Requirements for the dust cover over a joint's angle sensor on a lunar arm, four a year:
- It closes an aluminium hub 64 mm across. The hub's face is z = 0, with eight M2 threads, 4.4 deep, on a 56.5 mm circle from 22.5°.
- The sensor's fixed ring, 37 mm outside, ends level with that face in a 37.07 mm bore. It is bonded, but should be kept in if the bond fails.
- The sensor's turning half carries a washer 14 mm across that stands up to z = 2. Tolerances and cold can bring it 0.6 mm higher.
- M2 screw heads are 3.8 mm across.
- The cover bears no load.

A light cover with round features only is quickest to turn, here from aluminium 6061, the hub's own metal, so the screw circle stays true in the cold.

The flange is 61 mm across and 1.5 mm thick. An M2 x 5 screw then enters the hub by 3.5 mm, inside its 4.4 mm thread.

The middle rises to 4.5 mm over a pocket 3.5 mm deep. The washer has 1.5 mm above it, and still 0.9 at the worst stack. The crown over the pocket is 1 mm thick.

The pocket is only 33 mm across, so the cap laps the sensor's fixed ring by 2 mm all round and holds it in. The raised part is 51.5 mm across, which leaves the screw heads 0.6 mm.

CAD program (build123d, mm):

```python
"""Spool cap."""

import math
from build123d import *

LEAD_IN = 0.5
CAP_D = 61
CAP_T = 1.5
CAP_H = 4.5
CAP_PCD = 56.5
RIBS = 8
RESOLVER_D = 37
DOWN = (Align.CENTER, Align.CENTER, Align.MAX)


def polar(r, angle):
    return r * math.cos(math.radians(angle)), r * math.sin(math.radians(angle))


def circle(pcd, count, start=0):
    return [polar(pcd / 2, start + 360 * k / count) for k in range(count)]


def halfway(pcd, count):
    return circle(pcd, count, 180 / count)


def outline(points, plane=Plane.XY):
    with BuildSketch(plane) as sketch:
        with BuildLine():
            Polyline(*points, close=True)
        make_face()
    return sketch.sketch


def section(*steps):
    """Half section of a round piece from (diameter, z); a third number chamfers that corner."""
    spots, points = [Vector(step[0] / 2, step[1]) for step in steps], []
    for k, step in enumerate(steps):
        here, beside = spots[k], (spots[k - 1], spots[(k + 1) % len(spots)])
        points += [here + (other - here).normalized() * step[2] for other in beside] if len(step) > 2 else [here]
    return outline(points, Plane.XZ)


def face_at(z, way=1):
    """A face at z that looks along way; x and y stay the piece's for a pattern that is symmetric about x."""
    return Plane((0, 0, z), x_dir=(1, 0, 0), z_dir=(0, 0, way))


def bore(face, points, d, depth):
    with Locations(*[face.location * Pos(x, y) for x, y in points]):
        Cylinder(d / 2, depth, align=DOWN, mode=Mode.SUBTRACT)


with BuildPart() as cap:
    revolve(section((0, 0), (CAP_D, 0), (CAP_D, CAP_T), (CAP_PCD - 5, CAP_T), (CAP_PCD - 5, CAP_H, LEAD_IN), (0, CAP_H)), Axis.Z)
    bore(face_at(0, -1), [(0, 0)], RESOLVER_D - 4, CAP_H - 1)
    bore(face_at(CAP_T), halfway(CAP_PCD, RIBS), 2.2, CAP_T)

result = cap.part
```
